Design the part that holds a gear motor to a robot's swing arm and lets its belt be fitted and tightened.

Datum: the motor's axis in its working position, with y pointing away from the driven wheel. The motor stands above the wheel, so y points up, 9 degrees off the vertical.
- Motor: 1.6 kg, 1.6 N m; centring boss 32 mm across and 4 mm high; four M5 holes, 10 mm deep, on a 44 mm circle, which can be turned to suit.
- Arm: a flat face with M5 tapped holes at x = +42 and -42 mm, y = 0. The 56 mm gearbox passes through a window in it, its front level with the arm's face.
- The belt pulley's hub begins 6.2 mm in front of that face.
- The motor must move 16 mm toward the wheel, so that the belt passes the pulleys' flanges, and 3 mm away from it to tighten.
- Tension: about 60 N a strand, set with a 1/4 inch square-drive torque wrench.
- 60 a year.

A flat plate is enough, because gearbox and arm share one plane. I choose 4.76 mm 6061-T6: it is thicker than the 4 mm boss and still leaves about 1.5 mm to the pulley.

Sliding the motor would need two parallel slots and could leave it askew. Instead the plate turns on the bolt at x = +42. The other bolt runs in a curved slot of 84 mm radius about the first, and both clamp the plate. Moving the motor 16 mm in takes 22.4 degrees, and 3 mm out takes 4.1 degrees; the slot covers both.

A 6.5 mm square hole takes the torque wrench. The handle must point away from the wheel, at a right angle to the line from the square to the pivot bolt, so that the hand's pull adds no torque of its own about that bolt. The square is 64 mm from the bolt, so a 200 mm handle in line with the two would put the torque out by 64 / 200 = 32%. At 5.5 N m the motor is pushed out with 5,500 / 42 = 131 N. Less the motor's weight, that leaves nearly 60 N for each strand.

The outline, boss hole, slot and square are cut by laser. The five round bolt holes are drilled in a jig.

CAD program (CadQuery, mm):

```python
"""Motor plate. About the motor's axis, with y pointing away from the wheel. It turns on one bolt, and the other runs in its slot."""

import math
import cadquery as cq

PLATE = 4.76
CLEAR = {3: 3.4, 4: 4.5, 5: 5.5, 6: 6.6, 8: 9}  # clearance holes, ISO 273 medium
PLANETARY_GEAR_MOTOR_BOSS = 32  # centring boss diameter
PLANETARY_GEAR_MOTOR_PCD = 44  # bolt circle
BELT_SLACKEN = 16
BELT_TAKE_UP = 3
MOTOR_EAR = 42
MOTOR_EAR_R = 10
MOTOR_PLATE_R = 34
WRENCH_AT = (-17, 25)
WRENCH_SQUARE = 6.5


def hull(*circles):
    """The outline that a band takes round circles (x, y, r), given anticlockwise."""
    runs = []
    for (x0, y0, r0), (x1, y1, r1) in zip(circles, circles[1:] + circles[:1]):
        turn = math.atan2(y1 - y0, x1 - x0) - math.acos((r0 - r1) / math.hypot(x1 - x0, y1 - y0))
        runs.append([(x + r * math.cos(turn), y + r * math.sin(turn)) for x, y, r in ((x0, y0, r0), (x1, y1, r1))])
    outline = cq.Workplane("XY").moveTo(*runs[0][0])
    for (_, b), (c, _) in zip(runs, runs[1:] + runs[:1]):
        outline = outline.lineTo(*b).tangentArcPoint(c, relative=False)
    return outline.close()


def toward(radius, angle):
    return radius * math.cos(math.radians(angle)), radius * math.sin(math.radians(angle))


def sweep(radius, angle):
    """A point on a circle about the bolt that the plate turns on."""
    x, y = toward(radius, angle)
    return MOTOR_EAR + x, y


SLACKEN_TURN, TAKE_UP_TURN = (math.degrees(math.asin(way / MOTOR_EAR)) for way in (BELT_SLACKEN, BELT_TAKE_UP))

start, end = 180 - SLACKEN_TURN, 180 + TAKE_UP_TURN
middle = (start + end) / 2
slack, tight = ((*sweep(2 * MOTOR_EAR, angle), MOTOR_EAR_R) for angle in (start, end))
outer, inner = 2 * MOTOR_EAR + CLEAR[5] / 2, 2 * MOTOR_EAR - CLEAR[5] / 2

slot = (
    cq.Workplane("XY")
    .moveTo(*sweep(outer, start))
    .threePointArc(sweep(outer, middle), sweep(outer, end))
    .tangentArcPoint(sweep(inner, end), relative=False)
    .threePointArc(sweep(inner, middle), sweep(inner, start))
    .tangentArcPoint(sweep(outer, start), relative=False)
    .close()
    .extrude(PLATE)
)

result = (
    hull((MOTOR_EAR, 0, MOTOR_EAR_R), (0, 0, MOTOR_PLATE_R), slack, tight, (0, 0, MOTOR_PLATE_R))
    .extrude(PLATE)
    .cut(slot)
    .faces(">Z")
    .workplane(origin=(0, 0, 0))
    .hole(PLANETARY_GEAR_MOTOR_BOSS + 0.2)
    .polarArray(PLANETARY_GEAR_MOTOR_PCD / 2, 0, 360, 4)
    .hole(CLEAR[5])
    .pushPoints([(MOTOR_EAR, 0)])
    .hole(CLEAR[5])
    .pushPoints([WRENCH_AT])
    .rect(WRENCH_SQUARE, WRENCH_SQUARE)
    .cutThruAll()
)
```
